This is the right half of a drone's elevator, the half that the servo drives. Dimensions run outward from the aircraft's centreline and aft from the hinge line.

It fits a cut-out in the tailplane that ends 233 mm out; on the inside, the fuselage is 33 mm from the centreline. The tailplane's rear face is 0.8 mm ahead of the hinge line and 10 to 11 mm thick. Pin hinges, 3 mm thick and reaching 15 mm in, sit at 100 and 195 mm out. Travel is 25 degrees up and down.

The horn stands on top, 43 mm out: base 8 x 20 mm centred 20 mm aft, with two 4.6 mm bosses 12 mm apart through 6 mm of material to a matching plate below. Its web, 2 mm thick, leans forward from the base to a tip over the hinge line. A 2.5 mm steel wire takes the motion to the left half. It crosses 7 mm aft, then bends aft 62 mm out for a 20 mm leg. Each half feels about 0.04 N m at 20 m/s. One per aircraft, 500 a year.

Two jobs meet at the inner end: the horn brings the motion in, and the wire passes half of it on. Foam is weak under point loads, so both are spread out. The horn and its plate clamp 6 mm of foam between flats, and the wire lies glued in a 2.6 mm slot wherever it runs in the foam.

The body is EPO bead foam, moulded with the parting on the chord plane. It runs from 37 to 232 mm out, clearing the fuselage by about 4 mm and the tailplane's tip by 1 mm. The chord behind the hinge line is about 53 mm, and the trailing edge is left about 3 mm thick for the beads.

The nose starts 0.8 mm aft of the hinge line and is bevelled at 31 degrees above and below, more than the 25 degrees of travel. Slots for hinges and wire all open downward, so these are laid in from one side.

CAD program (CadQuery, mm):

```python
"""Elevator right. x = 0 is the aircraft's centreline and outward is -x; the hinge line lies at y = 821, z = 98, with y aft and z up."""

import math
import cadquery as cq

SIDES = (1, -1)
GLUE = 0.1
LAND = 3
STAB_Z = 98
TAIL_HINGE = 821
STAB = [(0, 680, 875, 15), (303, 736, 873, 11)]
ELEVATOR_X, ELEVATOR_HINGES, ELEVATOR_HORN = (37, 233), (100, 195), -43
JOINER_Y, JOINER_L, JOINER_LEG, JOINER_D, JOINER_BEND = 828, 124, 20, 2.5, 4  # bent wire between the elevator's halves
HINGE_D, HINGE_L, HINGE_GAP, BEVEL = 3, 15, 0.8, 31
HORN_BASE = (8, 20, 2)
HORN_AFT = 20
HORN_PITCH = 12
HORN_GRIP = 6
HORN_T = 2


def curve(points):
    return cq.Edge.makeSpline([cq.Vector(*p) for p in points], parameters=list(range(len(points))), scale=False)


def tail_section(station, lead, trail, thick):
    """Symmetric aerofoil."""
    def half(f):
        return 5 * thick * (0.2969 * f ** 0.5 - 0.126 * f - 0.3516 * f ** 2 + 0.2843 * f ** 3 - 0.1036 * f ** 4) + f * LAND / 2
    shares = [(k / 11) ** 2 for k in range(12)]
    faces = [[(station, lead + f * (trail - lead), STAB_Z + s * half(f)) for f in shares] for s in SIDES]
    land = cq.Edge.makeLine(cq.Vector(*faces[0][-1]), cq.Vector(*faces[1][-1]))
    return cq.Wire.assembleEdges([curve(faces[0]), land, curve(faces[1])])


def stab_body():
    return cq.Workplane(obj=cq.Solid.makeLoft([tail_section(*r) for r in STAB], True))


def beyond_hinge(y, middle):
    """Side view of all that lies behind a control surface's bevelled nose."""
    reach, nose = 30, y + HINGE_GAP
    slant = nose + reach * math.tan(math.radians(BEVEL))
    return [(nose, middle - 0.7), (slant, middle - reach), (y + 120, middle - reach), (y + 120, middle + reach), (slant, middle + reach), (nose, middle + 0.7)]


def hinge_slots():
    low, high = 50, STAB_Z + HINGE_D / 2
    return (
        cq.Workplane("XY", origin=(0, TAIL_HINGE, low))
        .pushPoints([(x, 0) for x in ELEVATOR_HINGES])
        .rect(HINGE_D + GLUE, 2 * HINGE_L + 1)
        .extrude(high - low)
    )


def joiner_slot():
    """Slot for one bend and leg of the joiner, open below."""
    slot = JOINER_D + GLUE
    outer, inner = JOINER_BEND + slot / 2, JOINER_BEND - slot / 2
    bend_x, bend_y = JOINER_L / 2 - JOINER_BEND, JOINER_Y + JOINER_BEND
    return (
        cq.Workplane("XY", origin=(0, 0, 50))
        .moveTo(0, JOINER_Y - slot / 2)
        .lineTo(bend_x, JOINER_Y - slot / 2)
        .tangentArcPoint((outer, outer))
        .lineTo(bend_x + outer, JOINER_Y + JOINER_LEG + 0.5)
        .lineTo(bend_x + inner, JOINER_Y + JOINER_LEG + 0.5)
        .lineTo(bend_x + inner, bend_y)
        .tangentArcPoint((-inner, -inner))
        .lineTo(0, JOINER_Y + slot / 2)
        .close()
        .extrude(STAB_Z + JOINER_D / 2 - 50)
    )


def horn_seats(at):
    """Flats and holes for a horn; at: the horn's grip, z toward its tip."""
    grip = cq.Workplane("XY", origin=at)
    flats = grip.pushPoints([(0, HORN_AFT, s * (HORN_GRIP / 2 + 10)) for s in SIDES]).box(HORN_BASE[0] + 0.6, HORN_BASE[1] + 0.6, 20)
    web = grip.pushPoints([(0, HORN_AFT / 2 - 3, HORN_GRIP / 2 + 10)]).box(HORN_T + 1, HORN_AFT + 6, 20)
    holes = grip.pushPoints([(0, HORN_AFT + s * HORN_PITCH / 2) for s in SIDES]).circle(2.5).extrude(10, both=True)
    return flats.union(web).union(holes)


part = (
    cq.Workplane("YZ", origin=(ELEVATOR_X[0], 0, 0))
    .polyline(beyond_hinge(TAIL_HINGE, STAB_Z))
    .close()
    .extrude(ELEVATOR_X[1] - ELEVATOR_X[0] - 1)
    .intersect(stab_body())
    .cut(hinge_slots())
    .cut(joiner_slot())
    .cut(horn_seats((-ELEVATOR_HORN, TAIL_HINGE, STAB_Z)))
)

result = part.mirror("YZ")
```
